Thirty-two magnets are bonded to the rotor of a servo motor. If a bond fails, the magnet must not reach the stator. Design the guard round them.

- The magnets form a cylinder 89.5 across and 120 long, of alternate north and south poles, in four rings of eight. Each weighs 25 g, with its centre of mass 42 from the axis.
- A brass balance ring, 88 across, stands at each end of the cylinder.
- The stator's bore is 92. A running gap of at least 0.7 must remain all round.
- Top speed is 1,500 rpm, both ways.
- The guard must not lead flux from one pole to the next.
- It is bonded on, and the adhesive needs about 0.15.
- The rotor may reach 115 °C.
- 6,000 a year.

The force is small: 0.025 × 0.042 × 157² = 26 N for each magnet. If all eight in a ring came loose, a band 0.3 thick would carry only about 4 MPa. Its thickness is therefore set by the gap and by handling, not by strength.

With a bore of 89.8 for the adhesive and 0.3 of wall, the sleeve is 90.4 outside and leaves 0.8 to the stator when it is centred. Bonded on hard against the magnets at one side, it would leave only 0.8 − 0.15 = 0.65 at the other, which is too little. The adhesive must therefore carry glass beads of 0.1, which hold the sleeve within 0.05 of centre and leave at least 0.75. Stainless 304 is practically non-magnetic, so it doesn't short the poles. Carbon steel would.

A tube this thin and wide is costly to draw or turn. A strip is laser-cut, rolled and welded along one seam, which needs no special tool at 6,000 a year. It covers the full 120 of the magnets in one piece, with plain ends, since the balance rings keep a loose magnet from sliding out.

The part in OpenSCAD (millimetres):

```openscad
// Rotor sleeve. Welded stainless strip that keeps the magnets on.

$fn = 360;

CORE_L = 120;
ROTOR_CORE_D = 81.4;
MAGNET_T = 4;
BOND = 0.05;
SLEEVE_T = 0.3;
SLEEVE_BOND = 0.15;
SLEEVE_BORE = ROTOR_CORE_D + 2 * (BOND + MAGNET_T + SLEEVE_BOND);

// A plain ring, by its diameters.
module band(inside, outside, start, end) {
    translate([0, 0, start])
        linear_extrude(height = end - start)
            difference() {
                circle(d = outside);
                circle(d = inside);
            }
}

band(SLEEVE_BORE, SLEEVE_BORE + 2 * SLEEVE_T, 0, CORE_L);
```
